- Under the turning vial rack of a lab sample changer lies a spill tray. This part is its floor with front and rear rims. Separate plates, 1.2 thick, close its ends, with outer faces at x = 304 and x = 558.
- Datum: the base's front left corner; z = 0 is the flat metal bed that it lies on.
- A tower's face stands at y = 292. The base's front is at y = 0, and the tray may overhang it a little.
- The table's bearing housing stands at (476.5, 130.2). Its flange is 60 across, and the tray is lowered over it. A collar, 76 outside and 73 inside, keeps liquid off it.
- M4 screws into the bed: (365, 107), (429, 70), (317, 225), (525, 232). One from below, for a post: (329, 257).
- A support on the tray at (382, 228) takes 72 N downward.
- It must hold 0.5 L of solvent or sample, and wipe clean.
- 200 a year.

Solvents and wiping call for stainless 304. At this volume a pressed tray would need a die, so this is a laser-cut channel in 1.21 mm sheet. The end plates and collar are welded on, and the whole is polished.

The channel is 294 long outside, from y = −3 to 291, which leaves 1 mm to the tower. Its rims are 15 high. Inside, 251.6 × 291.6 × 13.8 mm, less the collar and what stands in the tray, holds about 0.9 L.

The 73 mm hole matches the collar's bore and passes the 60 mm flange with 6.5 mm all round. Outside the collar, only the five screws pierce the floor, with 4.5 mm holes that need sealing washers. The support's place has no hole: the sheet lies flat on the bed there, so the 72 N goes straight through it. Edges are broken by 0.3, by brush before bending.

The model, in CadQuery:

```python
"""Tray. A channel, whose ends are closed by the two sides."""

import math
import cadquery as cq

THIN = 1.21
BEND_R = 1.5
EDGE_BREAK = 0.3  # on cut edges that a hand meets
CLEAR = {3: 3.4, 4: 4.5, 5: 5.5, 6: 6.6, 10: 10.5}
NEEDLE_X, POT_Y, REACH = 382, 263, 35
PLACE_R = 136
STATION_ANGLE = 134
TABLE_X = NEEDLE_X - PLACE_R * math.cos(math.radians(STATION_ANGLE))
TABLE_Y = POT_Y - REACH - PLACE_R * math.sin(math.radians(STATION_ANGLE))
TRAY_X0, TRAY_X1, TRAY_Y0, TRAY_Y1, TRAY_H = 304, 558, -3, 291, 15
TRAY_SCREWS = [(365, 107), (429, 70), (317, 225), (525, 232)]
COLLAR_D = 76
COLLAR_WALL = 1.5
PILLAR_AT = (329, 257)

outer_r = BEND_R + THIN

# The channel's section, with its two bends
part = (
    cq.Workplane("YZ", origin=(TRAY_X0 + THIN, 0, 0))
    .moveTo(TRAY_Y0, TRAY_H)
    .lineTo(TRAY_Y0, outer_r)
    .tangentArcPoint((outer_r, -outer_r))
    .lineTo(TRAY_Y1 - outer_r, 0)
    .tangentArcPoint((outer_r, outer_r))
    .lineTo(TRAY_Y1, TRAY_H)
    .lineTo(TRAY_Y1 - THIN, TRAY_H)
    .lineTo(TRAY_Y1 - THIN, outer_r)
    .tangentArcPoint((-BEND_R, -BEND_R))
    .lineTo(TRAY_Y0 + outer_r, THIN)
    .tangentArcPoint((-BEND_R, BEND_R))
    .lineTo(TRAY_Y0 + THIN, TRAY_H)
    .close()
    .extrude(TRAY_X1 - TRAY_X0 - 2 * THIN)
)

# The sheet's outline, broken on both skins
part = part.faces("<X or >X or >Z").edges("not(|Y and >Z)").chamfer(EDGE_BREAK)

# The collar's opening, broken on both skins
part = (
    part.copyWorkplane(cq.Workplane("XY"))
    .pushPoints([(TABLE_X, TABLE_Y)])
    .circle(COLLAR_D / 2 - COLLAR_WALL)
    .cutBlind(THIN)
    .edges(cq.selectors.RadiusNthSelector(-1))
    .chamfer(EDGE_BREAK)
)

# The holes for screws stay as the laser cuts them
part = (
    part.copyWorkplane(cq.Workplane("XY"))
    .pushPoints(TRAY_SCREWS + [PILLAR_AT])
    .circle(CLEAR[4] / 2)
    .cutBlind(THIN)
)

result = part
```
